One pin is to serve three places in a robot: the tray's hinge, the tray's end stop and the hinge of a sprung castor arm. Each time it crosses a steel channel with 2 mm cheeks, 71 mm apart inside, through reamed 8.00 mm holes.

At the tray's hinge, two arms turn on it in plastic bushes of 8.05 mm bore, centred 31 mm either side of the middle. A stalled drive can load them with 1,000 N in all, through a coupler that acts 9 mm to one side of the middle. The other two places see less.

The pin has to push in by hand, stay in place through vibration and come out again for service. There is room for 5 mm beyond each cheek. The bushes run dry, in lint and paper dust, so the surface must be smooth and must not rust. Yearly quantity: 9,000.

Dry plastic bushes want a smooth, rust-free shaft with an exact diameter. Stainless 303 needs no plating, which would add an uncertain layer, and it turns easily. After turning, the pin is ground centreless to 7.97 mm, so it slides into the 8.00 holes and runs in the 8.05 bushes.

The arm nearer the coupler takes the larger share, 1,000 × (31 + 9) / 62 = 645 N, and it acts 5.5 mm from the middle of its cheek. The cheek itself carries 1,000 × (36.5 + 9) / 73 = 623 N, as the far cheek takes the rest. That bends the pin with 623 × 5.5 = 3,430 N mm on a modulus of 50 mm³, or 69 MPa, so 8 mm is ample.

A groove near each end takes a standard E-clip. The grooves are 75.4 mm apart, which is 0.4 more than the channel's outside width, so the clips go on without force. The pin is 81 mm long, leaving 2 mm of metal beyond each groove. Both ends are alike and chamfered, so it fits either way round.

The model, in FreeCAD:

```python
"""Pivot pin."""

import FreeCAD as App
import Part
from FreeCAD import Vector

PIN_D, PIN_PLAY, PIN_L, GROOVE_D, GROOVE_W, GROOVE_SPAN = 8, 0.03, 81, 6, 0.75, 75.4  # grooves for DIN 6799 6

pin = Part.makeCylinder((PIN_D - PIN_PLAY) / 2, PIN_L, Vector(0, 0, -PIN_L / 2))
pin = pin.makeChamfer(0.5, [e for e in pin.Edges if isinstance(e.Curve, Part.Circle)])

for s in (-1, 1):
    base = Vector(0, 0, s * (GROOVE_SPAN + GROOVE_W) / 2 - GROOVE_W / 2)
    ring = Part.makeCylinder(PIN_D, GROOVE_W, base).cut(Part.makeCylinder(GROOVE_D / 2, GROOVE_W, base))
    pin = pin.cut(ring)

result = pin
Part.show(result)
```
